- In the van, this part keeps a drone's folded arm from swinging. In flight it is parked beside its own hinge.
- Datum: its vertical pivot axis; x toward the folded arm.
- Pivot: two 5 mm shoulder screws, one above and one below a hinge block 50 mm high. Their shoulders are 6 mm long and also take a disc spring, 0.7 mm when fitted, that supplies friction.
- Folded arm: horizontal 40 mm tube whose axis crosses x at 90.5 mm, 13° from square. It arrives sideways, pushed by hand.
- It must stop the tube there and hold it against 30 N.
- Open: its side rests against the 5.5 mm heads of two stop screws, one on top of the block and one under it, 9 mm along x and 8.75 mm to the side of the pivot.
- Parking: swings back 108° until it rests on a round band of 49.5 mm.
- Outdoors; opened and closed at every lesson.
- 1,800 a year.

Snapping over a tube every day calls for a plastic that bends and comes back, so I use acetal. The whole spring lies in one plane, and I rout it from 12 mm plate; only the two pivot holes are drilled from the side.

Two prongs straddle the 50 mm block. They are 5.3 mm thick at the pivot, which with the 0.7 mm disc spring fills the 6 mm shoulder. A 3.5 mm web joins them at x = 68.6. That is where the skewed tube first touches: 90.5 less 20.5 for its radius and 1.4 for the skew across the plate. So the web is the arm's stop.

Beyond it, the jaws leave 40.4 mm for the tube. Their hooks reach 4 mm over it on each side, so a 40 mm tube passes a 32 mm mouth. The slender web lets the prongs flex along their whole length, not only at the jaws. The holding force needs a test.

The part in OpenSCAD (millimetres):

```openscad
// Arm clip, lying flat as it is routed. The pivot axis runs along Y at z = 6; y = 0 is the middle height of the hinge block and of the folded tube.

$fn = 96;
eps = 0.01;

BOTH = [1, -1];
SLIP = 0.1;  // the pivot holes' play on their screws

function polar(r, angle) = r * [cos(angle), sin(angle)];
function turned(v, angle) = [v.x * cos(angle) - v.y * sin(angle), v.x * sin(angle) + v.y * cos(angle)];
function unit(v) = v / norm(v);

FOLD_R = 388;
PIVOT_Y = -32;
FOLD_ANGLE = 112;  // the folded arm lies in the next arm's clip
TUBE_D = 40;
LUG_Z = 25;
CLIP_AT = [7, 7];
CLIP_T = 12;
CLIP_LEG = 5.3;
CLIP_PIN_D = 5;
CLIP_ANGLE = 51;  // swung out against its stop screws
CLIP_WEB = 3.5;
CLIP_JAW_T = 6.5;
CLIP_HOOK = 4;  // the hooks are to hold the folded arm against 30 N
CLIP_HOOK_R = 3;
CLIP_SKEW = CLIP_ANGLE - (150 - FOLD_ANGLE);  // from square to the folded tube
FOLDED_AXIS = turned([FOLD_R, PIVOT_Y] + polar(-PIVOT_Y, 90 - FOLD_ANGLE), 60);
CLIP_REACH = (FOLDED_AXIS - CLIP_AT - [FOLD_R, 0]) * polar(1, 150 - FOLD_ANGLE) / cos(CLIP_SKEW);
CLIP_NOSE = CLIP_REACH - TUBE_D / 2 / cos(CLIP_SKEW) - CLIP_T / 2 * tan(CLIP_SKEW);
CLIP_CREST = [CLIP_REACH + 1.5 + sqrt(CLIP_HOOK * (TUBE_D + 2 * CLIP_HOOK_R - CLIP_HOOK)), TUBE_D / 2 - CLIP_HOOK + CLIP_HOOK_R];

// The arc of radius r that rounds corner p between its neighbours a and b.
function fillet(a, p, b, r) =
    let (
        u = unit(a - p),
        v = unit(b - p),
        h = acos(u * v) / 2,
        centre = p + unit(u + v) * r / sin(h),
        from = p + u * r / tan(h) - centre,
        sweep = sign(cross(p - a, b - p)) * (180 - 2 * h),
        n = ceil($fn * abs(sweep) / 360)
    )
    [for (i = [0:n]) centre + turned(from, sweep * i / n)];

// Two prongs straddle the hinge and spring along their whole length. The slender web stops the next arm's folded tube, and the hooks close behind it.
module clip_outline() {
    u = CLIP_REACH;
    back = CLIP_NOSE - CLIP_WEB;
    r = TUBE_D / 2 + 0.2;
    tail = -CLIP_T / 2;
    top = LUG_Z + CLIP_LEG;
    flank = CLIP_CREST + polar(CLIP_HOOK_R, 225);
    crown = CLIP_CREST + polar(CLIP_HOOK_R, 70);

    // each corner with its fillet radius
    half = [
        [crown, 0],
        [[u + 7, r + 4], 9],
        [[CLIP_NOSE, r + CLIP_JAW_T], 9],
        [[back - 16, top], 9],
        [[tail, top], 1.2],
        [[tail, LUG_Z], 0],
        [[back - 16, LUG_Z], 9],
        [[back, r + 1], 3.5],
        [[back, -eps], 0],
        [[CLIP_NOSE, -eps], 0],
        [[CLIP_NOSE, r], 3.5],
        [[flank.x + flank.y - r, r], 3.5],
        [flank, 0]
    ];
    corners = [
        for (i = [0:len(half) - 1])
            each half[i][1] == 0
                ? [half[i][0]]
                : fillet(half[i - 1][0], half[i][0], half[i + 1][0], half[i][1])
    ];
    hook = [for (angle = [228:3:427]) CLIP_CREST + polar(CLIP_HOOK_R, angle)];

    for (s = BOTH)
        scale([1, s])
            polygon(concat(corners, hook));
}

module clip_holes() {
    for (s = BOTH)
        translate([0, s * (LUG_Z + CLIP_LEG + eps), CLIP_T / 2])
            rotate([s * 90, 0, 0])
                cylinder(d = CLIP_PIN_D + SLIP, h = CLIP_LEG + 2 * eps);
}

difference() {
    linear_extrude(CLIP_T)
        clip_outline();
    clip_holes();
}
```
